- Carries the rear end of a glider's rolling battery frame, and takes the hull's tie-rod load into a support plate. Dry inside the hull.
- Datum: the plate's aft face, counting forward. The plate is 8 mm thick, aluminium, with a 24 mm bore.
- Bearing in the frame: 20 x 32 x 7 mm, inner ring 24 mm outside, from 10 to 17 mm. Beyond it the frame has a 29 mm pocket to 26 mm.
- Behind the plate, disc springs 28 mm outside press forward with up to 2.6 kN. They sit on a 13.9 mm spigot that slides in this part, and an M10 rod runs on forward through it.
- The frame weighs 92 N, is pushed aft with 110 N, and rolls 90° each way at 12° a second.
- It is slid in blind, lying 1 mm low, and must find the axle by itself.
- 20 a year.

Two loads meet here, and the larger is the springs' 2.6 kN. A 29 mm flange, 4 mm thick, sits behind the plate, so the pull seats it and the press fit carries none of that. On the plate it makes under 15 MPa. The first spring bears on its outer edge, and the play of spring and spigot lets it sit 0.2 mm off centre. A flange only as wide as the springs, with a 0.5 mm chamfer on its rear edge, would leave a flat of 27 mm, and the spring would hang over by 0.5 mm all round. So the flange is 1 mm wider and its chamfer only 0.2 mm, which leaves a flat of 28.6 mm. It still clears the roll motor's case, beside it on the plate, by 0.9 mm.

The seat is 24.06 mm, 0.06 mm tight in the plate. In front of it a 23 mm shoulder stops the inner ring 2 mm clear of the plate without touching the outer ring. The journal is 19.99 mm: the ring stands still under its load, so it can slide on by hand. A cone down to 16 mm over the last 6 mm catches the bearing up to 2 mm off centre, twice what the frame's low position needs, and ends 3 mm short of the pocket's floor.

The 14 mm bore guides the spigot and leaves a 3 mm wall under the bearing. It is turned from 303 stainless, which cuts cleanly, with seat and journal in one chucking so that they share an axis.

The model, in FreeCAD:

```python
"""Aft axle. Its flange takes the tie rod's springs."""

import FreeCAD as App
import Part
from FreeCAD import Vector

ANCHOR_D = 13.9
PLATE_T = 8
AXLE_D, JOURNAL_D, AXLE_FLANGE = 24, 19.99, (29, 4)  # the journal is g6: the inner ring stands still under its load, and slides on by hand
LEAD_CONE_D, LEAD_CONE_L = 16, 6  # a journal's nose finds its bearing from 2 mm off
ROLL_BEARING = (20, 24, 32, 7)
AXLE_PRESS = 0.06


def half_section(points):
    """The sketch of a round piece, from (radius, z) points."""
    return Part.Face(Part.makePolygon([Vector(r, 0, z) for r, z in points + points[:1]]))


def axle_section(shoulder, hole, spring=0.0):
    """From the plate's outer face; spring is the room between shoulder and bearing."""
    (flange, thick), seat, end = AXLE_FLANGE, (AXLE_D + AXLE_PRESS) / 2, shoulder + spring + ROLL_BEARING[3]
    chamfer = 0.2  # the small chamfer leaves a flat wider than the 28 mm springs
    return [(hole / 2, -thick), (flange / 2 - chamfer, -thick), (flange / 2, -thick + chamfer), (flange / 2, 0),
            (seat, 0), (seat, PLATE_T), (11.5, PLATE_T + 1),
            (11.5, shoulder), (JOURNAL_D / 2, shoulder), (JOURNAL_D / 2, end), (LEAD_CONE_D / 2, end + LEAD_CONE_L), (hole / 2, end + LEAD_CONE_L)]


ANCHOR_BORE = ANCHOR_D + 0.1
AFT_AXLE_SECTION = axle_section(PLATE_T + 2, ANCHOR_BORE)

axle = half_section(AFT_AXLE_SECTION).revolve(Vector(0, 0, 0), Vector(0, 0, 1), 360)

result = axle
Part.show(result)
```
